- Beam between shoulder and elbow of a six-axis robot, in powder dust; 1,500 a year.
- Datum: shoulder axis and shoulder reducer's output face. x forward, z to the elbow, "out" away from the reducers.
- Shoulder output: 140 mm register; 18 M8 in clusters at 30, 150 and 270°, at radius 60 (±7.5°, ±22.5°) and 44 (±10°). Peak 1,500 N m.
- Elbow output: z 614, face 6 out, 94 mm register; nine M8 at radius 35, same clusters (0, ±25°). Peak 610 N m.
- Four stop blocks, 24 thick, centred 7.5 in, one M6 each: 42 wide at (±30, 134), facing away from the z axis and 33° down, 315 J; 25 wide at (±21, 528), 32° up, 86 J.
- 15.5 mm harness, centred 92 out; clip seats 71.5 out, M5 at (7, 250) and (5, 420). Flat cover 115 out, on six M5 at x -52 (z 222, 404, 440) and x 27 (z 246, 398, 430).
- Protective earth: one M5 on bare metal at (2, 345), 73 out.
- M10×1 grease access to both reducers.

The arm must resist twist as well as bending, because both reducers sit on one side of it. A closed box does that with little metal, so I cast it hollow in A356, heat-treated, with 7 mm walls at crown and floor. Sand casting allows the core; its two 42 mm openings take sealing caps afterwards.

The outer side is an open channel for the harness. Its walls stiffen the beam and run out as ribs over the shoulder hub. The hubs are about 210 and 120 mm across, to surround the two registers. Both registers are bored from the same side in one set-up, which keeps the axes parallel.

The screws, class 12.9 on hardened washers, hold by friction: 18 × 25 kN × 0.15 × 54.7 mm = 3.7 kN m at the shoulder, over twice the peak. The elbow's nine sit in 11 mm deep counterbores.

Each pair of stop blocks bears on one solid cast boss, so a blow goes into the box and not into a thin lug.

The model, in CadQuery:

```python
"""Lower arm. The origin is on the shoulder axis; the shoulder reducer's output face lies at y = -90, and out is -y."""

from math import cos, radians, sin, tan
import cadquery as cq


def polar(r, angle, centre=(0, 0)):
    return centre[0] + r * cos(radians(angle)), centre[1] + r * sin(radians(angle))


ARM_LENGTH = 614
RANGE = dict(L=(-90, 155), U=(-85, 150))
DRAFT = 1.5
LEAD_IN = 0.4
SPOT_FACE = 2
PITCH = {5: 0.8, 6: 1}
CLEAR_M8 = 9
BIG = dict(flange=22, spigot=160, carrier=140, rows=((60, (-22.5, -7.5, 7.5, 22.5)), (44, (-10, 10))))
SMALL = dict(carrier=94, rows=((35, (-25, 0, 25)),))
PILOT_DEPTH = 4
RING_Y = -68
L_FACE_Y = RING_Y - BIG["flange"]
L_STOP = dict(r=129, ends=(215, 260), width=42, length=48)
U_STOP, OVERRUN = dict(r=84, ends=(29, 86), width=25, length=28), 2
PAD_Y = -82.5
PAD_T = 24
HUB_R, HUB_Y, WEB_Y, BACK_Y, RIM_Y = 105, -84, -134, -122, -205
KNUCKLE_R, KNUCKLE_Y = 60, -92
CROWN_Y, FLOOR_Y, CELL_WALL, CORE_HOLES, CORE_HOLE_D = -95, -160, 7, [(-3, 185), (-3, 425)], 42  # the closed cell
U_FACE_Y = KNUCKLE_Y - PILOT_DEPTH
ARM_SCREWS = [(-52, 222), (27, 246), (-52, 404), (27, 398), (-52, 440), (27, 430)]
HUB_PORT, HUB_SCREW = polar(45, 198), polar(51, 216)
ARM_EARTH, ARM_EARTH_Y, EARTH_BOSS = (2, 345), FLOOR_Y - 3, 18  # a milled boss, bare of paint
EARTH_RIB = ((0, 22), (-7, 7))  # measured from the boss, which it feeds from the channel's front wall
MARK_BOSS, MARK_Y = ((-52, -16), (470, 502)), -86
TRUNK_D = 38
CLIP_T = 1.5
CLIP_REACH = 8
SLEEVE_Y = -182
ARM_CLIPS = (((-20, 250), 90), ((-22, 420), 90))


def side(y):
    """Sketches in (x, z); extrudes to the robot's right."""
    return cq.Plane.named("XZ", (0, y, 0))


def across(x):
    """Sketches in (y, z); extrudes forward."""
    return cq.Plane.named("YZ", (x, 0, 0))


def outline(corners):
    """A closed outline through corners (u, v) or (u, v, radius)."""
    if sum(a[0] * b[1] - a[1] * b[0] for a, b in zip(corners, [*corners[1:], corners[0]])) < 0:
        corners = corners[::-1]
    points, bends = [cq.Vector(c[0], c[1], 0) for c in corners], []
    for k, (corner, p) in enumerate(zip(corners, points)):
        back, on = (points[k - 1] - p).normalized(), (points[(k + 1) % len(points)] - p).normalized()
        radius, half = sum(corner[2:]), back.getAngle(on) / 2
        reach = radius / tan(half)
        bends.append([p + back * reach, p + (back + on).normalized() * (radius / sin(half) - radius), p + on * reach] if radius else [p])
    path = cq.Workplane("XY").moveTo(bends[-1][-1].x, bends[-1][-1].y)
    for bend in bends:
        path = path.lineTo(bend[0].x, bend[0].y)
        if len(bend) == 3:
            path = path.threePointArc((bend[1].x, bend[1].y), (bend[2].x, bend[2].y))
    return path.close().val()


def oblong(u, v, r=0):
    return outline([(u[0], v[0], r), (u[1], v[0], r), (u[1], v[1], r), (u[0], v[1], r)])


def ruled(plane, near, far, height):
    """A solid ruled from an outline on a plane to another one at a height above it."""
    solid = cq.Solid.makeLoft([near, far.translate(cq.Vector(0, 0, height))], True)
    return cq.Workplane(obj=solid.moved(cq.Location(plane)))


def pad(plane, profile, height, draft=0):
    """An outline raised from a plane, with draft."""
    if draft:
        far = profile.offset2D(-abs(height) * tan(radians(draft)), "intersection")[0]
        return ruled(plane, profile, far, height)
    return cq.Workplane(plane).add(profile.moved(cq.Location(plane))).toPending().extrude(height)


def spun(profile):
    """A profile of (radius, y) or (radius, y, corner radius), revolved about the y axis."""
    return cq.Workplane(obj=outline(profile)).toPending().revolve()


def edges_near(part, *spots):
    edges = part.edges().vals()
    return [min(edges, key=lambda edge: (edge.positionAt(0.5) - cq.Vector(*spot)).Length) for spot in spots]


def bore(d, depth, lead_in=0):
    """A cutter that goes down from the origin; a seat is bored to a fit, with a lead-in."""
    r = d / 2
    mouth = [(r + lead_in, 0), (r, -lead_in)] if lead_in else [(r, 0)]
    return cq.Workplane("XZ").polyline([(0, 0), *mouth, (r, -depth), (0, -depth)]).close().revolve().val()


def tap(d, depth, pitch=0):
    """A cutter for a blind thread, with its core hole."""
    r, pitch = d / 2, pitch or PITCH[d]
    core, run_out = r - pitch / 2, depth + 2 * pitch
    profile = [(0, 0), (r, 0), (r, -depth), (core, -depth), (core, -run_out), (0, -run_out - core * tan(radians(20)))]
    return cq.Workplane("XZ").polyline(profile).close().revolve().val()


def spot_place(way, y, spot):
    """The place on a face that looks along +y or -y."""
    return cq.Location(cq.Plane((spot[0], y, spot[1]), (1, 0, 0), (0, way, 0)))


def rim_place(r, angle, y, centre=(0, 0)):
    """The place on the rim of a hub that lies along y."""
    (x, z), (u, v) = polar(r, angle, centre), polar(1, angle)
    return cq.Location(cq.Plane((x, y, z), (0, 1, 0), (u, 0, v)))


def clip_hole(clip, d=TRUNK_D):
    """The screw of a P-clip lies to the right of the bundle's heading."""
    return polar(d / 2 + CLIP_REACH, clip[1] - 90, clip[0])


def carrier_screws(unit, centre=(0, 0)):
    """Three clusters, one on each post of a cycloidal reducer's carrier."""
    return [polar(r, post + a, centre) for post in (30, 150, 270) for r, angles in unit["rows"] for a in angles]


CLIP_SEAT_Y = SLEEVE_Y + TRUNK_D / 2 + CLIP_T
KNUCKLE = (0, ARM_LENGTH)
ARM_OUTLINE = [(-103, -6, 8), (-100, 36, 90), (-69, 118, 220), (-69, 450, 400), (-52, 545, 200), (-59, ARM_LENGTH, 6), (59, ARM_LENGTH, 6), (38, 480, 400), (38, 215, 420), (100, 36, 90), (103, -6, 8)]
ARM_CHANNEL = [(-92, -40), (-90, 30, 80), (-46, 130, 200), (-46, 470, 300), (-42, 545, 200), (-52, 650), (54, 650), (18, 480, 400), (18, 205, 400), (90, 30, 80), (92, -40)]
ARM_BOW = [(BACK_Y, -20), (BACK_Y, 640), (WEB_Y + 3, 640), (WEB_Y + 3, 580, 90), (RIM_Y, 456, 30), (RIM_Y, 200, 30), (WEB_Y - 9, 76, 150), (WEB_Y - 3, -20)]
ARM_FLOOR = [(WEB_Y, -60), (WEB_Y, 80, 100), (FLOOR_Y, 200, 100), (FLOOR_Y, 462, 60), (WEB_Y, 550, 60), (WEB_Y, 700), (RIM_Y - 9, 700), (RIM_Y - 9, -60)]
ARM_CROWN = [(-90, -6, 8), (-82, 36, 90), (-34, 125, 140), (-34, 450, 400), (-46, 545, 200), (-52, ARM_LENGTH, 6), (54, ARM_LENGTH, 6), (30, 480, 400), (30, 215, 420), (92, 36, 90), (95, -6, 8)]
CELL = [(-67, 92, 10), (-57, 132, 100), (-57, 450, 200), (-46, 516, 10), (34, 516, 10), (31, 480, 200), (31, 215, 300), (72, 92, 10)]
CELL_CROWN = [(-46, 95, 10), (-31, 132, 80), (-31, 450, 200), (-35, 513, 10), (29, 513, 10), (25, 480, 200), (25, 215, 300), (65, 95, 10)]
GATE_X, GATE_Z, GATE_T = HUB_R + 2, (-44, -10), 9
KNUCKLE_SCREW = rim_place(KNUCKLE_R + 1, 165, BACK_Y, KNUCKLE)


def pad_seats(stop, limits, centre=(0, 0)):
    """Where a joint's two stop blocks stand on the arm, and the heading in which each faces."""
    angles = [(end + limit + way * OVERRUN, way) for end, limit, way in zip(stop["ends"], limits, (-1, 1))]
    return [(polar(stop["length"], angle + way * 90, polar(stop["r"], angle, centre)), angle - way * 90) for angle, way in angles]


def anvil_outline(stop, seats):
    """The cast boss between the two blocks."""
    (a, a_look), (b, b_look) = seats
    corners = ((a, a_look - 90), (a, a_look + 90), (b, b_look - 90), (b, b_look + 90))
    boss = outline([(*polar(stop["width"] / 2 + 4, way, seat), 3) for seat, way in corners])
    return boss.offset2D((PAD_Y - ANVIL_Y) * tan(radians(1)))[0]


ANVIL_Y = CROWN_Y - CELL_WALL + 1
PAD_SEATS = [pad_seats(L_STOP, RANGE["L"]), pad_seats(U_STOP, RANGE["U"], KNUCKLE)]
STOP_PADS = [rim_place(0, look, PAD_Y, spot) * cq.Location((0, 0, 0), (0, 1, 0), 1) for seats in PAD_SEATS for spot, look in seats]


def arm_cell():
    """The cored room in the lower arm."""
    cell = (
        ruled(side(BACK_Y), outline(CELL), outline(CELL_CROWN), BACK_Y - CROWN_Y + CELL_WALL)
        .union(pad(side(BACK_Y), outline(CELL), BACK_Y - FLOOR_Y, DRAFT))
        .cut(pad(across(-150), outline(ARM_FLOOR), 300).translate((0, CELL_WALL, 0)))
    )
    edges = edges_near(cell, (-31, CROWN_Y - CELL_WALL, 300), (-57, FLOOR_Y + CELL_WALL, 330))
    return cell.newObject(edges).fillet(3)


def lower_arm_casting():
    """A hollow beam between two hubs. Its outer side is a channel for the harness, whose walls run out as ribs on the shoulder hub."""
    channel = pad(side(RIM_Y - 1), outline(ARM_CHANNEL), RIM_Y - 1 - BACK_Y, DRAFT)
    channel = channel.intersect(pad(across(-150), outline(ARM_FLOOR), 300))
    channel = channel.newObject(edges_near(channel, *[(x, FLOOR_Y, 330) for x in (-46, 18)])).fillet(6)

    beam = (
        pad(side(BACK_Y), outline(ARM_OUTLINE), BACK_Y - RIM_Y + 1, 1)
        .intersect(pad(across(-150), outline(ARM_BOW), 300))
        .edges()
        .filter(lambda e: abs(e.tangentAt(0.5).y) < 0.99 and e.positionAt(0.5).y < BACK_Y - 1)
        .fillet(5)
        .cut(channel)
    )

    crown = ruled(side(BACK_Y), outline(ARM_OUTLINE), outline(ARM_CROWN), BACK_Y - CROWN_Y).faces(">Y").edges().fillet(4)

    hub = spun([(0, HUB_Y), (HUB_R - 1, HUB_Y, 2), (HUB_R + 0.5, BACK_Y), (HUB_R, WEB_Y, 10), (0, WEB_Y)])
    knuckle = spun([(0, KNUCKLE_Y), (KNUCKLE_R, KNUCKLE_Y, 2), (KNUCKLE_R + 1, BACK_Y), (KNUCKLE_R + 0.5, WEB_Y, 6), (0, WEB_Y)])
    arm = hub.union(knuckle.translate((0, 0, ARM_LENGTH))).union(beam).union(crown)

    # zero-mark boss
    arm = arm.union(pad(side(BACK_Y), oblong(*MARK_BOSS, 6), BACK_Y - MARK_Y, DRAFT).faces(">Y").edges().fillet(4))

    for stop, seats in zip((L_STOP, U_STOP), PAD_SEATS):
        anvil = pad(side(ANVIL_Y), anvil_outline(stop, seats), ANVIL_Y - PAD_Y - PAD_T / 2, 1)
        arm = arm.union(anvil.faces(">Y").edges().fillet(1))

    floor = side(FLOOR_Y + 2)
    clips = cq.Workplane(floor).pushPoints([clip_hole(clip) for clip in ARM_CLIPS]).circle(12)
    arm = arm.union(clips.extrude(FLOOR_Y + 2 - CLIP_SEAT_Y, taper=DRAFT))

    earth_height = FLOOR_Y + 2 - ARM_EARTH_Y + SPOT_FACE
    arm = arm.union(cq.Workplane(floor).pushPoints([ARM_EARTH]).circle(EARTH_BOSS / 2).extrude(earth_height, taper=DRAFT))
    arm = arm.union(pad(floor, oblong(*EARTH_RIB).translate(cq.Vector(*ARM_EARTH, 0)), earth_height, DRAFT))

    # the gate, milled off flat
    gate = [(BACK_Y, GATE_Z[0]), (BACK_Y, GATE_Z[1]), (BACK_Y - GATE_T, GATE_Z[1] - 0.5), (BACK_Y - GATE_T, GATE_Z[0] + 0.5)]
    arm = arm.union(pad(across(GATE_X), outline(gate), -22))

    # scoop in the hub's edge
    arm = arm.cut(cq.Workplane("XY", origin=(0, WEB_Y - 22, -HUB_R - 16)).sphere(38))
    return arm.cut(arm_cell())


KNUCKLE_SINK, SEAT_WASHER_D = 11, 15

# cutter, the way its face looks along y, the face's y, spots
ARM_CUTS = [
    # room for the reducer's case
    (bore(BIG["spigot"] + 6, 2), 1, HUB_Y, [(0, 0)]),
    # shoulder carrier seat
    (bore(BIG["carrier"], HUB_Y - 2 - L_FACE_Y, LEAD_IN), 1, HUB_Y - 2, [(0, 0)]),
    # elbow carrier seat
    (bore(SMALL["carrier"], PILOT_DEPTH, LEAD_IN), 1, KNUCKLE_Y, [KNUCKLE]),
    # core holes
    (bore(CORE_HOLE_D, CELL_WALL, LEAD_IN), 1, CROWN_Y, CORE_HOLES),
    # shoulder screws
    (bore(CLEAR_M8, L_FACE_Y - WEB_Y), 1, L_FACE_Y, carrier_screws(BIG) + [HUB_PORT]),
    # elbow screws
    (bore(CLEAR_M8, U_FACE_Y - WEB_Y), 1, U_FACE_Y, carrier_screws(SMALL, KNUCKLE) + [KNUCKLE]),
    # elbow counterbores
    (bore(SEAT_WASHER_D + 2, KNUCKLE_SINK + 6), -1, WEB_Y - 6, carrier_screws(SMALL, KNUCKLE)),
    # earth seat
    (bore(EARTH_BOSS + 1, SPOT_FACE), -1, ARM_EARTH_Y - SPOT_FACE, [ARM_EARTH]),
    # harness cover
    (tap(5, 10), -1, RIM_Y, ARM_SCREWS),
    # shoulder screw faces
    (bore(SEAT_WASHER_D + 2, SPOT_FACE), -1, WEB_Y, carrier_screws(BIG)),
    # grease ports
    (tap(10, 12, pitch=1), -1, WEB_Y, [HUB_PORT, KNUCKLE]),
    # hub screw
    (tap(6, 12), -1, WEB_Y, [HUB_SCREW]),
    # earth
    (bore(5, FLOOR_Y + CELL_WALL - ARM_EARTH_Y), -1, ARM_EARTH_Y, [ARM_EARTH]),
    # harness clips
    (bore(5, FLOOR_Y + CELL_WALL - CLIP_SEAT_Y), -1, CLIP_SEAT_Y, [clip_hole(clip) for clip in ARM_CLIPS]),
]
ARM_ANGLED = [tap(5, 11).moved(KNUCKLE_SCREW), *[tap(6, 12).moved(place) for place in STOP_PADS]]

tools = [tool.moved(spot_place(way, y, spot)) for tool, way, y, spots in ARM_CUTS for spot in spots]
arm = lower_arm_casting()
arm = arm.cut(cq.Workplane("XY").newObject(tools))
arm = arm.cut(cq.Workplane("XY").newObject(ARM_ANGLED))

result = arm
```
